- Six a sofa, 9,000 a year: four under the corners of the bedding box, two under the padded apron that carries the seat's front edge. All should be the same piece.
- At the box it meets a 3 mm floor panel with a 25 mm pine batten above. Its centre is 32 mm in from the long wall's outer face and 30.5 mm in from the end wall's. Both walls are 18 mm thick.
- At the apron it meets 1 mm of cloth over a 35 mm pine batten. The apron's underside is 50 mm deep.
- Bearers hang 18 mm below the box floor and must not touch the ground.
- Load: up to 1,500 N straight down.
- Stands on hard floors or carpet and is partly in view.

A plain block serves both places. It is beech, sawn from planed stock, drilled in a jig and painted grey.

The height is 25 mm, which keeps the 18 mm bearers 7 mm off the ground. The plan is 45 x 45 mm. That fits under the 50 mm apron, and at the box corners it reaches 8.5 mm under the long wall and 10 mm under the end wall, so the walls bear on the foot and not only on the batten. At 1,500 N the pressure is about 0.8 MPa, little for beech even across the grain.

One 4.5 mm hole runs through the middle for a 4 x 45 screw. Its countersink is 10 mm wide at the face, 2 mm more than the head, so the head sits 1 mm up and cannot scratch the floor. The screw still bites 18 mm into the box batten.

The part in CadQuery (millimetres):

```python
"""Foot."""

import cadquery as cq

CLEAR = 4.5
SINK = 8
FOOT_W, FOOT_H, FOOT_SUNK = 45, 25, 1

foot = (
    cq.Workplane("XY")
    .box(FOOT_W, FOOT_W, FOOT_H, centered=(True, True, False))
    .faces("<Z")
    .workplane(origin=(0, 0, 0))
    .cskHole(CLEAR, SINK + 2 * FOOT_SUNK, 90)
)

result = foot
```
